This is the outer shell of one folding blade for a 49 x 18 inch drone propeller that turns clockwise seen from above, at up to 3,000 rpm and 171 N of lift per blade. Its datum is the fold pivot, 40 mm from the rotor axis; the tip may sweep 622.3 mm from that axis, and the root turns between flat washers 14 mm apart, past a hub post 19.5 mm from the pivot. Inside lies a carbon spar on a foam core, which takes the pull and most of the bending: it has an eye 26 mm across and 11 mm thick round a 12 mm hole at the pivot, and ends 495 mm out. Blades fly in spray and dust, and 1,600 are needed a year.

The shell gives the blade its shape and twisting stiffness, so it is carbon twill in a thermoset, cured round the spar in heated matched moulds. These set both faces and bond shell, spar and core in one cycle.

The skin is 1.3 mm thick over the spar and solid beyond its end. The chord is widest, about 83 mm, at 130 mm from the pivot. At 450 mm from the rotor axis the section stands at 9°, which is what 18 inches of pitch asks: atan(457/(2π x 450)). Thickness falls from 9.5 mm at the widest chord to about 2 mm at the tip. The trailing edge keeps 1.2 mm, so it can be moulded and handled.

The root is a disc 36.4 mm across and 14 mm thick. It covers the spar's eye by 1.5 mm on each face and clears the post by 1.3 mm.

CAD program (CadQuery, mm):

```python
"""Lower blade."""

import math
import cadquery as cq

ROOT_D, ROOT_T, ROOT_EDGE = 36.4, 14, 6.5
SLEEVE_D = 12
BLADE_L = 581.4  # pivot to the trailing corner of the tip, which sweeps the propeller's circle
TIP_RAKE, TRAILING_LAND, CAMBER, BLADE_STEP = 20, 1.2, 0.04, 11
BLADE = [(0, 17.5, 0, -17.5, 0, 13.2, 0), (22, 18, 0, -17.5, 0, 13, 0), (35, 20, 1, -20, -2.5, 12, 0.25), (50, 24, 3.5, -29, -10, 11.5, 0.65),
         (65, 28, 6, -38.5, -16, 11, 0.95), (80, 30, 7.5, -44, -17.8, 10.5, 1), (100, 31, 7.5, -47, -18, 10, 1), (130, 31, 7.5, -48.5, -17.5, 9.5, 1),
         (180, 30.5, 7.5, -48.5, -13.5, 9, 1), (250, 28, 8, -46, -9.5, 8, 1), (330, 24.5, 8, -42.5, -5, 6.8, 1), (410, 20, 7.5, -38, -2, 5.6, 1),
         (480, 14, 7, -34, 0.5, 4.4, 1), (522, 9, 6, -32, 1, 3.6, 1), (550, 0, 2, -32.5, -1, 2.8, 1), (583, -12, -2.5, -34.5, -4.5, 2, 1)]
SKIN_PLY = 0.26
SKIN_PLIES = (0, 45, 45, 0, 45)
SKIN = SKIN_PLY * len(SKIN_PLIES)
SPAR = [(0, 0.14, 0.86), (66, 0.08, 0.72), (286, 0.08, 0.72), (495, 0.2, 0.5)]  # x, and the shares of the chord that it lies between
SPAR_EYE_D, SPAR_EYE_T = 26, 11


def polar(r, angle):
    return r * math.cos(math.radians(angle)), r * math.sin(math.radians(angle))


def station(x):
    """The blade's row at x, on curves that pass through the given rows and never overshoot them."""
    rates = [[(v - u) / (b[0] - a[0]) for u, v in zip(a, b)] for a, b in zip(BLADE, BLADE[1:])]
    slopes = [rates[0], *([2 * p * q / (p + q) if p * q > 0 else 0 for p, q in zip(a, b)] for a, b in zip(rates, rates[1:])), rates[-1]]
    k = min(max(sum(row[0] <= x for row in BLADE) - 1, 0), len(rates) - 1)
    h = BLADE[k + 1][0] - BLADE[k][0]
    t = (x - BLADE[k][0]) / h
    return [(1 + 2 * t) * (1 - t) ** 2 * a + t * (1 - t) ** 2 * h * p + t * t * (3 - 2 * t) * b + t * t * (t - 1) * h * q
            for a, b, p, q in zip(BLADE[k], BLADE[k + 1], slopes[k], slopes[k + 1])]


def camber_line(x, u):
    """y, z and half the thickness at the share u of the chord."""
    _, y0, z0, y1, z1, thick, foil = station(x)
    form = foil * 2.6 * math.sqrt(u) * (1 - u) + (1 - foil) * (4 * u * (1 - u)) ** 0.3
    rise = foil * CAMBER * (y0 - y1) * 4 * u * (1 - u)
    return y0 + (y1 - y0) * u, z0 + (z1 - z0) * u + rise, form * (thick - TRAILING_LAND / 3) / 2 + u * TRAILING_LAND / 2


def stations(start=0, end=BLADE[-1][0]):
    return [start + k * BLADE_STEP for k in range(round((end - start) / BLADE_STEP) + 1)]


def blade_section(x):
    shares = [(1 - math.cos(k * math.pi / 10)) / 2 for k in range(11)]
    line = [camber_line(x, u) for u in shares]
    points = [cq.Vector(x, y, z + h) for y, z, h in line[::-1]] + [cq.Vector(x, y, z - h) for y, z, h in line[1:]]
    return cq.Wire.assembleEdges([
        cq.Edge.makeSpline(points, parameters=list(range(len(points)))),
        cq.Edge.makeLine(points[-1], points[0]),
    ])


def inner_section(x, shares, depth, rounding=0.5):
    """A section between two shares of the chord, so deep under the blade's faces; rounding: 1 is an ellipse, less is squarer."""
    points = []
    for t in [k * math.pi / 8 for k in range(16)]:
        y, z, h = camber_line(x, shares[0] + (shares[1] - shares[0]) * (1 - math.cos(t)) / 2)
        points.append(cq.Vector(x, y, z + math.copysign(abs(math.sin(t)) ** rounding, math.sin(t)) * (h - depth)))
    return cq.Wire.assembleEdges([cq.Edge.makeSpline(points[2:] + points[:2], periodic=True, parameters=list(range(17)))])


def spar_shares(x):
    a, b = next((a, b) for a, b in zip(SPAR, SPAR[1:]) if x <= b[0])
    t = (x - a[0]) / (b[0] - a[0])
    return [u + (v - u) * t * t * (3 - 2 * t) for u, v in zip(a[1:], b[1:])]


def disc(diameter, thickness):
    """A disc about the pivot, with its seam turned away from the blade."""
    return cq.Workplane("XY").cylinder(thickness, diameter / 2).rotate((0, 0, 0), (0, 0, 1), 180)


def spar_body():
    return (
        disc(SPAR_EYE_D, SPAR_EYE_T)
        .union(cq.Solid.makeLoft([inner_section(x, spar_shares(x), SKIN) for x in stations(0, SPAR[-1][0])]))
        .cut(disc(SLEEVE_D, ROOT_T))
    )


def blade_body():
    tip_y = station(BLADE_L)[3]
    tip_plane = cq.Plane(origin=(BLADE_L, tip_y, 0), xDir=(0, 0, 1), normal=(*polar(1, TIP_RAKE), 0))
    return (
        disc(ROOT_D, ROOT_T)
        .edges("%CIRCLE").fillet(ROOT_EDGE)
        .union(cq.Solid.makeLoft([blade_section(x) for x in stations()]))
        .cut(cq.Workplane(tip_plane).rect(100, 100).extrude(50))
        .cut(disc(SLEEVE_D, ROOT_T))
    )


# the skin, cured round the spar in heated matched moulds
part = blade_body().cut(spar_body())

result = part.mirror("XZ")
```
